Please draw a guard for the two front corners of a machine's deck. The deck is 15 mm thick with a vertical corner radius of 3. Measured from the corner, each edge has an M4 thread 66 mm along and 8 mm above the underside.

Behind the right-hand corner stand a safety switch and its magnet. They take up the space from 36 to 72 mm in from the side edge, at least 28 mm behind the front edge, and reach 50.5 mm above the deck's underside. They must not be knocked by trays or elbows, say 100 N. The same guard should serve both corners.

Operators brush past it all day, and electrolyte gets wiped off it. 240 a year.

An angle wrapped round the corner shields the switch from the front and from the side, and the bend stiffens the part that stands free above the deck. It is 304 stainless, 2 mm, which needs no coat that knocks could chip. It is laser cut, bent once and brushed.

Each leg runs 76 from the deck's corner, past the magnet's far end at 72. The height of 51 starts at the deck's underside and just covers the magnet's 50.5. A 100 N knock at the top of one leg gives 100 × 36 / (76 × 2² / 6) = 71 MPa.

The bend has a 2 mm inside radius, which clears the deck's rounder corner. Each leg has one 4.5 hole at 66, near its end, so the two screws stand far apart and hold the angle square. The legs are alike, so one part fits left and right. The free upper corners are rounded to 10, because sleeves pass there. At 72 this leaves the leg 41 + √(10² − 6²) = 49 high, 1.5 short of the magnet's top, but trays and elbows are too broad to dip into so small a gap.

The laser leaves the cut edges sharp, and brushing the faces doesn't cure that: they would scratch the arms that brush past and the hands that wipe. So all of them, the holes' too, are broken by 0.3, on the flat blank, where both sides are easy to reach.

The model, in FreeCAD:

```python
"""Corner guard. An angle round the deck's corner, which is the origin; its legs run along x and y."""

import math

import FreeCAD as App
import Part
from FreeCAD import Vector

X, Y, Z = Vector(1, 0, 0), Vector(0, 1, 0), Vector(0, 0, 1)
CLEAR = {3: 3.4, 4: 4.5, 5: 5.5, 6: 6.6, 8: 9}  # ISO 273, medium
GUARD_LEG, GUARD_H, GUARD_T, GUARD_R, GUARD_SCREW, GUARD_SCREW_Z = 76, 51, 2, 10, 66, 8
EDGE_BREAK = 0.3  # on all cut edges, before bending


def drilled(shape, places, d, depth):
    """Holes that start at each point and go in against its axis."""
    return shape.cut([Part.makeCylinder(d / 2, depth, point, -axis) for point, axis in places])


def bend(start, end, radius):
    """A quarter round the bend's centre, on the side of the deck's corner."""
    middle = GUARD_T - radius * math.sqrt(0.5)
    return Part.Arc(start, Vector(middle, middle, 0), end).toShape()


GUARD_HOLES = [
    (Vector(GUARD_SCREW, -GUARD_T, GUARD_SCREW_Z), -Y),
    (Vector(-GUARD_T, GUARD_SCREW, GUARD_SCREW_Z), -X),
]

x_leg = [
    Vector(GUARD_T, -GUARD_T, 0),
    Vector(GUARD_LEG, -GUARD_T, 0),
    Vector(GUARD_LEG, 0, 0),
    Vector(GUARD_T, 0, 0),
]
y_leg = [
    Vector(0, GUARD_T, 0),
    Vector(0, GUARD_LEG, 0),
    Vector(-GUARD_T, GUARD_LEG, 0),
    Vector(-GUARD_T, GUARD_T, 0),
]
section = Part.Wire(
    Part.makePolygon(x_leg).Edges
    + [bend(x_leg[-1], y_leg[0], GUARD_T)]
    + Part.makePolygon(y_leg).Edges
    + [bend(y_leg[-1], x_leg[0], 2 * GUARD_T)]
)
guard = Part.Face(section).extrude(Z * GUARD_H)

top = [e for e in guard.Edges if e.CenterOfMass.z > GUARD_H - 0.001]
ends = [e for e in top if max(e.CenterOfMass.x, e.CenterOfMass.y) > GUARD_LEG - 0.001]
guard = guard.makeFillet(GUARD_R, ends)
guard = drilled(guard, GUARD_HOLES, CLEAR[4], GUARD_T)

# All edges but those through the sheet's thickness and those along the bend
cut = [e for e in guard.Edges if min(abs(e.Length - GUARD_T), abs(e.Length - GUARD_H)) > 0.001]
guard = guard.makeChamfer(EDGE_BREAK, cut)

result = guard
Part.show(result)
```
